In a rack console a bought ball slide, 35 mm high, must stand 7.5 mm off the inner face of the side rail, firmly enough for an open drawer with hands leaning on it. Three M4 screws pass from the rail into the slide at 220, 320 and 508 mm from the rail's rear end, all at mid-height; the front one sees up to 300 N downwards. A latch block starts at 553 mm, its flat rear face 36.5 mm high. It hangs on a single screw at 559.5 mm, and the latch pulls it forwards 8.75 mm above that screw, so something must stop it turning. Each console takes two, left and right, which makes 6,000 a year.

Three loose bushes would fill the gap, but they would have to be held in line during assembly and would do nothing for the latch block. One bar does both jobs.

It is 6063-T6 aluminium flat bar, 30 x 7.5 mm, sawn and drilled and otherwise left as it comes. The thickness is the gap itself. At 30 mm it stays within the slide's 35 mm height.

The bar runs from 205 to 553 mm. Its front end butts against the latch block, and the 30 mm high face stops the block turning when the latch pulls above its screw.

Three 4.5 mm holes clear the M4 screws, which clamp rail, bar and slide into one stack. If the joint slips, 300 N on a 4 mm screw over 7.5 mm of bar is only 10 MPa of bearing pressure. The holes lie at mid-height, so the same bar serves left and right.

CAD program (CadQuery, mm):

```python
"""Slide spacer."""

import cadquery as cq

CLEAR = {3: 3.6, 4: 4.5}
STRIKE_Y = 553
SPACER, SPACER_Y = (7.5, 30), 205
RAIL_SCREWS = (220, 320, 508)

spacer = (
    cq.Workplane("YZ")
    .moveTo((SPACER_Y + STRIKE_Y) / 2, 0)
    .rect(STRIKE_Y - SPACER_Y, SPACER[1])
    .extrude(SPACER[0])
)
screw_holes = (
    cq.Workplane("YZ")
    .pushPoints([(y, 0) for y in RAIL_SCREWS])
    .circle(CLEAR[4] / 2)
    .extrude(SPACER[0])
)

result = spacer.cut(screw_holes)
```
